A 24 kg battery slides into a robot and must not rattle. Each of these pieces fills one gap between the battery and the metal that faces it.

- The gap is 3 mm nominal and varies with the battery's moulded case.
- Two sit on the legs of a strap 30 mm wide. One sits on an upright flange 28 mm high, whose flat starts 6 mm above its foot. The same piece must suit both places.
- It stays on the metal when the battery slides past.
- At the nominal gap it should press with no more than 20 N, so that one person can pull the battery out.
- The battery stands on metal, and friction there carries most of the 46 N braking push.
- Dry, indoors. 60 pieces a year.

A gap that varies needs something that gives, so the buffer is a pad of closed-cell sponge, 4 mm thick when free. In the 3 mm gap it is squeezed by a quarter, and it still touches if the battery is a little narrow.

The sponge presses with 25 kPa at that squeeze. Over 28 × 20 mm this is 14 N, under the 20 N allowed.

Each pad is glued to the metal over its whole back with contact adhesive, or the battery would drag it along. Even if the sponge grips the case with a friction of 1, the drag is 14 N, or 25 kPa over the glued face, and such a joint holds many times that.

The 28 mm side lies across the 30 mm strap with 1 mm to spare at each edge. The 20 mm side fits the 22 mm of flat on the upright flange, so one size serves all three places. The pads are cut from sheet, with corners rounded to 2 mm, and need no tool of their own.

CAD program (FreeCAD, mm):

```python
"""Battery buffer."""

import FreeCAD as App
import Part
from FreeCAD import Vector

BUFFER = (28, 20, 4)

size = BUFFER
corner = 2

block = Part.makeBox(*size, Vector(-size[0] / 2, -size[1] / 2, 0))
upright = [e for e in block.Edges if e.BoundBox.ZLength > size[2] / 2]
result = block.makeFillet(corner, upright)

Part.show(result)
```
